Each rack drive of a stone router's gantry and head needs a gear on its reducer's shaft.

- Rack: helical, left-hand, normal module 1.5, pressure angle 20°, helix 19.53°, which gives a pitch of 5.00 mm along the rack. It is 19 mm wide, with hardened teeth.
- Shaft: 16 mm, seat 21.5 mm long behind a 25 mm shoulder, with a key 5 x 5 x 18 mm. A washer and an M5 screw hold the gear at the shaft's end.
- Travel a turn: about 100 mm, so that the motor makes 1000 rpm at 20 m/min.
- Tooth force: 820 N in rapid travel, 2460 N if the motor stalls.
- The shaft's distance from the rack can be adjusted; the mesh should run with slight play.
- Oiled, behind covers, but some stone dust gets in.
- Need: 600 a year.

Twenty teeth at 5 mm pitch make exactly 100 mm a turn, on a pitch circle of 31.8 mm. A much smaller gear isn't possible: with 15 teeth the keyway would cut through to the tooth roots. With 20, 3.4 mm of steel remain there.

At stall the tooth root carries about 2460 / (19 x 1.5 x 0.32) = 270 MPa. Dust and the hardened rack call for a hard flank over a tough core, so I use 16MnCr5, case hardened. The blank is turned, the keyway broached and the right-hand teeth hobbed; the bore is ground after hardening.

The width is 22 mm. That covers the rack's 19 mm, and it stands 0.5 mm proud of the shaft's seat, so the washer clamps the gear and not the shaft. The teeth are 0.07 mm thinner than half the pitch, which gives the play. A small lead-in helps the bore onto the shaft.

The model, in FreeCAD:

```python
"""Pinion."""

import math
import FreeCAD as App
import Part
from FreeCAD import Vector

LEAD_IN = 0.5
MODULE = 1.5
TEETH = 20
PRESSURE = 20
TOOTH_PITCH = 5
BACKLASH = 0.07
HELIX = math.degrees(math.acos(MODULE * math.pi / TOOTH_PITCH))
PINION_R = TEETH * TOOTH_PITCH / (2 * math.pi)
PINION_W = 22
PINION_BORE = 16
KEY_W = 5
KEY_HUB = 2.3


def seat(shape, z, d, depth):
    """A bore with its lead-in."""
    shape = shape.cut(Part.makeCylinder(d / 2, depth, Vector(0, 0, z - depth)))
    return shape.cut(Part.makeCone(d / 2, d / 2 + LEAD_IN, LEAD_IN, Vector(0, 0, z - LEAD_IN)))


def keyway(shape, d, z0, z1):
    return shape.cut(Part.makeBox(d / 2 + KEY_HUB, KEY_W, z1 - z0, Vector(0, -KEY_W / 2, z0)))


FLANK = math.tan(math.radians(PRESSURE)) / math.cos(math.radians(HELIX))
LEAN = math.tan(math.radians(HELIX))

base, tip, root = PINION_R / math.hypot(1, FLANK), PINION_R + MODULE, PINION_R - 1.25 * MODULE


def half_angle(r):
    roll = math.sqrt(max(r / base, 1) ** 2 - 1)
    return (TOOTH_PITCH / 2 - BACKLASH) / (2 * PINION_R) + FLANK - math.atan(FLANK) - roll + math.atan(roll)


def point(r, angle):
    return Vector(r * math.cos(angle), r * math.sin(angle), 0)


def line(start, end):
    return Part.LineSegment(start, end).toShape()


def spline(points):
    curve = Part.BSplineCurve()
    curve.interpolate(points)
    return curve.toShape()


radii, step = [base + (tip - base) * k / 4 for k in range(5)], 2 * math.pi / TEETH
edges = []
for a in (k * step for k in range(TEETH)):
    rise, fall = [[point(r, a + side * half_angle(r)) for r in radii] for side in (-1, 1)]
    foot = point(root, a + half_angle(root))
    edges += [
        line(point(root, a - half_angle(root)), rise[0]),
        spline(rise),
        line(rise[-1], fall[-1]),
        spline(fall[::-1]),
        line(fall[0], foot),
        line(foot, point(root, a + step - half_angle(root))),
    ]
teeth = Part.Wire(edges)

# The teeth run straight up the axis and turn with the helix
axis = Part.Wire([line(Vector(0, 0, 0), Vector(0, 0, PINION_W))])
helix = Part.makeHelix(2 * math.pi * PINION_R / LEAN, PINION_W, PINION_R)
sweep = Part.BRepOffsetAPI.MakePipeShell(axis)
sweep.setAuxiliarySpine(helix, True, 0)
sweep.add(teeth)
sweep.build()
sweep.makeSolid()

pinion = sweep.shape()
pinion = seat(pinion, PINION_W, PINION_BORE, PINION_W)
pinion = keyway(pinion, PINION_BORE, 0, PINION_W)

result = pinion
Part.show(result)
```
